Job: hold a hot ring element at its height under an oven's baking plate, at one of four points round the ring.

Heights are from the flat steel floor under the ring, radii from the ring's axis.

- The element is a 6.5 mm tube on a centre line of 85 mm radius, 20 mm high. It runs at up to 670 °C and weighs 105 g.
- It is fixed at one side only. As it heats, it moves outward by up to 2 mm at the far clips.
- The floor is flat from radius 77 to 132 mm. At radius 101 mm it has a hole over an M4 thread; the screw's head is 8 mm across.
- The underside of the plate is at 28.6 mm and must not be touched.
- The ring is already in place when this part is fitted.
- 200,000 a year.

The tube must be free to move outward but not up or down, so I hold it in a slot, not a grip. At 670 °C paint or zinc would burn off; 1 mm stainless 304 needs neither. A progressive die makes it with a single bend.

A foot 29 mm long lies on the floor under an M4 screw. From its side rises an upright, 26.5 mm high, which leaves 2.1 mm under the plate. The tube passes through it in a 7 mm slot centred 20 mm up, with 0.25 mm of play above and below.

The slot is open toward the ring's axis, so the clip slides onto the fitted ring from outside before its screw goes in. Its closed end leaves about 2.7 mm beyond the cold tube, more than the 2 mm of growth. The upright stands 9 mm from the screw's axis, clear of the head.

CAD program (CadQuery, mm):

```python
"""Heater clip. The origin is on the floor at the screw's axis, 101 mm from the ring's axis; X points outward from the ring's axis, Z up."""

import cadquery as cq

terrace_h = 4
m4_clear = 4.5
ring_r = 85
lower_h = 15
gasket_t = 1
clip_t, clip_bend, clip_w, clip_toe, clip_heel, clip_h, clip_slot = 1, 1, 29, 7, 8, 26.5, 7
clip_r, ring_growth, clip_slot_z = 101, 2, terrace_h + gasket_t + lower_h

wall = clip_heel + clip_bend + clip_t
clip = (
    cq.Workplane("YZ", origin=(clip_toe, 0, 0))
    .moveTo(-clip_toe, 0)
    .lineTo(clip_heel, 0)
    .tangentArcPoint((wall, clip_bend + clip_t), relative=False)
    .lineTo(wall, clip_h)
    .lineTo(wall - clip_t, clip_h)
    .lineTo(wall - clip_t, clip_bend + clip_t)
    .tangentArcPoint((clip_heel, clip_t), relative=False)
    .lineTo(-clip_toe, clip_t)
    .close()
    .extrude(-clip_w)
)

# open toward the middle, with room for the ring to grow when hot
slot = (
    cq.Workplane("XZ")
    .moveTo(-clip_w, clip_slot_z)
    .slot2D(2 * (ring_r + ring_growth - clip_r + clip_w) + clip_slot, clip_slot)
    .extrude(-wall)
)
screw_hole = cq.Workplane("XY").circle(m4_clear / 2).extrude(clip_t)

result = clip.cut(slot).cut(screw_hole)
```
